Two hydraulic cylinders raise a forklift's mast. Both stand on this part, near the foot of the fixed mast frame. Lengths run forward from the front face of the frame's lower cross-member, widths from the centreline.

- Cylinder centres: 43 mm forward, 352 mm either side. Each has a flat 50 mm foot with a 20 mm spigot, 12 mm long.
- Each pushes down with up to 22.6 kN, when the relief valve opens.
- The cross-member lies behind. Cheek plates with inner faces 768 mm apart close both ends. The tops of all three are level with the face that the cylinders stand on.
- The mast's rails begin 74.5 mm forward and must stay free.
- A height sensor stands on top, on two M5 screws 38 mm forward, at 47 and 113 mm to the right.
- The cylinders are dropped in from above and must not walk sideways.

Both loads land close to a corner where the frame can take them, so one flat plate welded to the cross-member and both cheeks is enough. It also ties the frame's foot together.

I size it as if the cheek's weld worked alone. Then 22.6 kN at 32 mm is 723 Nm, and a section 72 mm wide and 25 mm thick has 7,500 mm³, so the stress in the plate is 96 MPa. The weld to the cross-member lowers that further. S355 suits both the stress and the welding.

The welds have to match this. The plate's top is level with the cheeks and the cross-member, so square edges would take a fillet only underneath, and the load would bend that open at its root: on the 4.2 mm throat of a 6 mm fillet, 723 Nm makes about 3,400 MPa. So the top edges at the back and both ends have a 6 mm bevel at 45°, welded full and ground flush. It stops 1 mm short of the cylinders' feet. With a 6 mm fillet below, the two welds at a cheek lie about 24 mm apart and take 723 Nm as 30 kN each, at 70 MPa above and 100 MPa below.

The 72 mm depth carries the whole cylinder foot, with 4 mm to spare in front, and stays 2.5 mm behind the rails. Two 20.5 mm holes take the spigots, which stop any sideways walk while the foot's face carries the push. The sensor's two M5 holes are tapped through. I cut the plate by plasma, then bevel, drill and tap it.

CAD program (CadQuery, mm):

```python
"""Cylinder shelf. X runs forward, with the cross-member's front face at X = -170; Y runs left from the centreline, Z up from the shelf's underside."""

import cadquery as cq

WALL_T = 20
FRONT_WALL_X = -210
OUTER_Y = 384
TIE_T = 20
TIE_X = FRONT_WALL_X + WALL_T + TIE_T  # front face of the cross-member
CYL_X = -127
CYL_Y = 352
HEIGHT_SENSOR = (-132, -80)
SIDES = (-1, 1)

result = (
    cq.Workplane("XY", origin=(TIE_X, 0, 0))
    .box(72, 2 * OUTER_Y, 25, centered=(False, True, False))
    .faces(">Z")
    .edges("not >X")
    .chamfer(6)  # weld grooves at the back and both ends, filled and ground flush
    .faces(">Z")
    .workplane(origin=(0, 0, 0))
    .pushPoints([(CYL_X, side * CYL_Y) for side in SIDES])
    .hole(20.5)
    .faces(">Z")
    .workplane(origin=(0, 0, 0))
    .pushPoints([(HEIGHT_SENSOR[0], HEIGHT_SENSOR[1] + side * 33) for side in SIDES])
    .hole(5)
)
```
